A positioner's gearbox hangs on an upright steel plate, 400 mm wide, 380 mm high and 24.5 mm thick, which stands on a flat base and is fillet-welded to it, front and rear. Two of these parts, 200 a year, stiffen the upright from behind, centred 182 mm either side of the shaft. The shaft is 190 mm above the base. The turning work tilts the upright along the shaft with about 1.0 kN m. Behind the upright's rear face the base runs on for 256 mm, and a cover leaves 254 mm of length and at least 290 mm of height. A motor flange of 252 mm diameter sits on the shaft's line.

Stiffness is the issue. Alone, the upright would lean 1.0 × 10⁶ × 190/(210,000 × 490,000) = 1.8 mrad at the shaft, or about 1 mm at work 600 mm away.

I choose a plain triangle of 20 mm S235, laser-cut and welded along both legs. The foot reaches 246 mm back, which leaves 10 mm of base for a weld round its end. The height is 280 mm, so the support reaches 90 mm past the shaft and still clears the cover. At the root, where a cut corner leaves 231 mm, each plate carries half the moment on 20 × 231²/6 = 178,000 mm³, only 2.8 MPa.

Both tips end in 30 mm blunt edges, because a sharp point would burn away in welding. Centred at 182 mm, the plate's inner face is 46 mm clear of the motor flange.

The root corner is cut off by 15 mm × 45°, because the weld between upright and base runs there: a fillet of 6 mm leg would hold a square corner 3 mm off both faces.

The part in FreeCAD (millimetres):

```python
"""Drive gusset, lying flat: X runs back along the base from the upright's rear face, Y runs up that face."""

import FreeCAD as App
import Part
from FreeCAD import Vector

PLATE_T = 20


def outline(*points):
    """A polygon through (x, y)."""
    corners = [Vector(x, y, 0) for x, y in points]
    return Part.Face(Part.makePolygon(corners + corners[:1]))


plate = outline((15, 0), (246, 0), (246, 30), (30, 280), (0, 280), (0, 15)).extrude(Vector(0, 0, PLATE_T))  # the cut corner clears the weld between upright and base

result = plate
Part.show(result)
```
